Please design a nine-tooth pinion that passes drive between two equal gears in a toy's foot. All positions run along its shaft, from the gear case's joint.

- Both gears: acetal, 27 teeth, module 0.5, 20°, profile shift -0.4, faces from 3.5 to 5.3 mm. Their axes lie 9 mm to either side.
- Shaft: 2 mm steel, knurled, with a 3.6 mm ring whose face is at 2.0 mm. The pinion turns with the shaft.
- The case wall begins at 5.5 mm.

At worst one gear carries 38 mN m, which is 5.6 N at the teeth. Speed is about 290 rpm, in both directions, with grease. The yearly need is 400,000.

Nine standard teeth would be deeply undercut. A profile shift of +0.4 thickens their roots and matches the gears' -0.4, so the 9 mm centres stay right. The tips are shortened to 0.8 of a module plus the shift, which makes the outside 5.7 mm.

With 5.6 N on a 1.8 mm face, the root stress is about 5.6 / (1.8 x 0.5 x 0.3) = 21 MPa. PA6 carries that and pairs well with acetal gears. Injection moulding forms the teeth in one shot.

The teeth run from 3.0 to 5.4 mm, past both edges of the gears, and stay 0.1 mm off the case. A flange of 6.4 x 1 mm sits against the shaft's ring. It takes the mould's gate, away from the teeth. The 1.97 mm bore presses on the knurl and has a chamfer at the flange, the end that goes on first.

CAD program (build123d, mm):

```python
"""Idler pinion. Its flange takes the gate, clear of the teeth and the case."""

import math
from build123d import *

DRAFT = 0.7
KNURLED = 0.03
PIN = 2
LEAD = 0.3  # chamfer that leads a peg or shaft in
MODULE = 0.5
PINION_TEETH = 9
SHIFT = 0.4
GEAR_X = (3.5, 5.3)
PINION_FLANGE = 6.4
COLLAR_T = 1
CUT = Mode.SUBTRACT


def spot(axis, a, b, w):
    """The point at w along an axis; a and b are the other two coordinates in their order."""
    return Vector({"x": (w, a, b), "y": (a, w, b), "z": (a, b, w)}[axis])


def outline(axis, corners, w, grow=0):
    """The face across an axis at w, through rounded corners and grown outward."""
    points = [Vector(*c[:2]) for c in corners]
    sense = math.copysign(1, sum(p.cross(q).Z for p, q in zip(points, points[1:] + points[:1])))
    arcs = []
    for k, (point, corner) in enumerate(zip(points, corners)):
        come, go = (point - points[k - 1]).normalized(), (points[(k + 1) % len(points)] - point).normalized()
        half = math.atan2(come.cross(go).Z, come.dot(go)) / 2
        point += Vector(come.Y + go.Y, -come.X - go.X).normalized() * (sense * grow / math.cos(half))
        r = max(corner[2] + grow * math.copysign(1, half * sense), 0.3) if corner[2:] and corner[2] else 0
        reach, crest = r * math.tan(abs(half)), (go - come).normalized() * (r / math.cos(half) - r)
        arcs.append([spot(axis, p.X, p.Y, w) for p in (point - come * reach, point + crest, point + go * reach)])
    edges = []
    for arc, after in zip(arcs, arcs[1:] + arcs[:1]):
        edges += [Edge.make_three_point_arc(*arc)] if arc[0] != arc[2] else []
        edges.append(Edge.make_line(arc[2], after[0]))
    return Face(Wire(edges))


def peg(axis, at, w0, w1, d, draft=DRAFT):
    """A round peg or core from w0 to w1, narrowing by the draft."""
    base, length = Plane(spot(axis, *at, w0), z_dir=spot(axis, 0, 0, w1 - w0), x_dir=spot(axis, 0.8, 0.6, 0)), abs(w1 - w0)
    return Solid.make_cone(d / 2, d / 2 - length * math.tan(math.radians(draft)), length, base) if draft else Solid.make_cylinder(d / 2, length, base)


def turned(profile, axis=Axis.Z):
    """A solid of revolution through (height, radius) corners; a third size rounds a corner."""
    plane = Plane(axis.position, z_dir=axis.direction)
    return Solid.revolve(plane.from_local_coords(outline("y", [(r, h, *rounding) for h, r, *rounding in profile], 0)), 360, axis)


def led(axis, at, w0, w1, d, lead=LEAD):
    """A peg from w0 to its chamfered tip at w1; with a negative lead, a hole from w0 to its countersunk mouth."""
    length = abs(w1 - w0)
    return turned([(0, 0), (0, d / 2), (length - abs(lead), d / 2), (length, d / 2 - lead), (length, 0)], Axis(spot(axis, *at, w0), spot(axis, 0, 0, w1 - w0)))


PINION_SEAT = GEAR_X[0] - 0.5 - COLLAR_T


def teeth(count, shift=0, addendum=1, backlash=0.06):
    """Involute teeth of 20 degrees, the first on +x."""
    pressure, pitch = math.radians(20), MODULE * count / 2
    base, tip, root = pitch * math.cos(pressure), pitch + MODULE * (addendum + shift), pitch - MODULE * (1.25 - shift)
    involute = lambda r: math.tan(a := math.acos(min(base / r, 1))) - a
    half = lambda r: (MODULE * (math.pi / 2 + 2 * shift * math.tan(pressure)) - backlash) / (2 * pitch) + involute(pitch) - involute(r)
    radii, edges = [max(base, root), (max(base, root) + tip) / 2, tip], []
    for k in range(count):
        at = lambda r, s, k=k: Vector(r, 0).rotate(Axis.Z, 360 * k / count + s * math.degrees(half(r)))
        edges += [Edge.make_three_point_arc(*(at(r, s) for r in radii)) for s in (1, -1)]
        edges += [Edge.make_line(at(tip, -1), at(tip, 1)), Edge.make_line(at(root, 1), at(root, -1, k + 1))]
        edges += [Edge.make_line(at(root, s), at(base, s)) for s in (1, -1) if base > root]
    return Face(Wire(edges))


def press_bore(floor, mouth):
    return led("z", (0, 0), floor, mouth, PIN - KNURLED, -LEAD)


def pinion(start):
    with BuildPart() as part:
        extrude(teeth(PINION_TEETH, SHIFT, 0.8).moved(Location((0, 0, start))), GEAR_X[1] + 0.1 - start, dir=(0, 0, 1))
    return part.part


with BuildPart() as part:
    add([pinion(PINION_SEAT + COLLAR_T), peg("z", (0, 0), PINION_SEAT, PINION_SEAT + COLLAR_T, PINION_FLANGE, 0)])
    add(press_bore(GEAR_X[1] + 0.1, PINION_SEAT), mode=CUT)

result = part.part
```
